A robot's forearm is rolled by a small servo motor through a spur pair and a right-angled gear. This part is the driven gear of the spur pair, on the shaft of the right-angled pinion.

- Mating gear: 46 teeth, module 1, 20° pressure angle, 12.5 mm wide; shafts 50 mm apart.
- Shaft: 12 mm, with a key 4 mm wide and 8 mm long that stands 1.6 mm proud.
- Along the shaft, from its collar: a fixed bearing housing begins at 9 mm, and the shim of the rotating bearing ring at 10.5 mm. Loose washers may fill what is left.
- The gear runs in a bore of 58 mm.
- Motor torque: 1.3 N m lasting, 3.9 N m at peak, in both directions.
- Speed: up to 3,800 rpm, in grease.
- Some play between the teeth is needed, as the centre distance is fixed.
- Quantity: 1,500 a year.

Centre distance and mate settle the count: 2 × 50 − 46 = 54 teeth. At 56 mm over the tips it clears its bore by 1 mm all round.

The width is 8.5 mm, which leaves 0.5 mm to the fixed housing; a 2 mm washer bridges the rest to the bearing's shim. At peak the tooth force is 3.9 / 0.023 = 170 N, and the bending stress about 170 / (8.5 × 1 × 0.41) = 49 MPa. Strength is no problem; wear at 3,800 rpm is. So the teeth are hobbed in 16MnCr5 and case-hardened, and the bore is ground afterwards to run true.

The keyway is broached right through, 1.8 mm deep. Key pressure is 4.6 N m / 6 mm over 1.6 × 4 mm, about 120 MPa.

Each tooth is thinned by 0.08 mm for backlash. The disc stays plain: at this size a web would save little.

The model, in CadQuery:

```python
"""J4 wheel."""

import math
import cadquery as cq

BACKLASH = 0.08  # by which each gear's teeth are thinned
PINION_SEAT = 12
WHEEL_KEY = (4, 8)
module, teeth, width = 1, 54, 8.5
bore, key = PINION_SEAT, WHEEL_KEY[0]


def polar(r, degrees):
    return r * math.cos(math.radians(degrees)), r * math.sin(math.radians(degrees))


def keyway_reach(bore, key):
    return bore / 2 + 0.4 * key + 0.2


def teeth_sketch(module, teeth):
    """Involute teeth of 20 degrees, one of them on +x."""
    pitch, angle = module * teeth / 2, math.radians(20)
    base, root, tip = pitch * math.cos(angle), pitch - 1.25 * module, pitch + module + 0.05
    middle = (root + tip) / 2

    def half(r):
        at = math.acos(min(1, base / r))
        return math.degrees((math.pi * module / 2 - BACKLASH) / 2 / pitch + math.tan(angle) - angle - math.tan(at) + at)

    sketch = cq.Workplane("XY").moveTo(*polar(root, -half(root)))
    for k in range(teeth):
        mid = 360 * k / teeth
        if k:
            sketch = sketch.lineTo(*polar(root, mid - half(root)))
        sketch = (
            sketch.threePointArc(polar(middle, mid - half(middle)), polar(tip, mid - half(tip)))
            .lineTo(*polar(tip, mid + half(tip)))
            .threePointArc(polar(middle, mid + half(middle)), polar(root, mid + half(root)))
        )
    return sketch.close()


blank = (
    cq.Workplane("XY")
    .circle(module * (teeth + 2) / 2)
    .circle(bore / 2)
    .extrude(width)
    .edges("%CIRCLE")
    .chamfer(0.5)
)

keyway = cq.Workplane("XY").box(keyway_reach(bore, key), key, width, centered=(False, True, False))

result = blank.intersect(teeth_sketch(module, teeth).extrude(width)).cut(keyway)
```
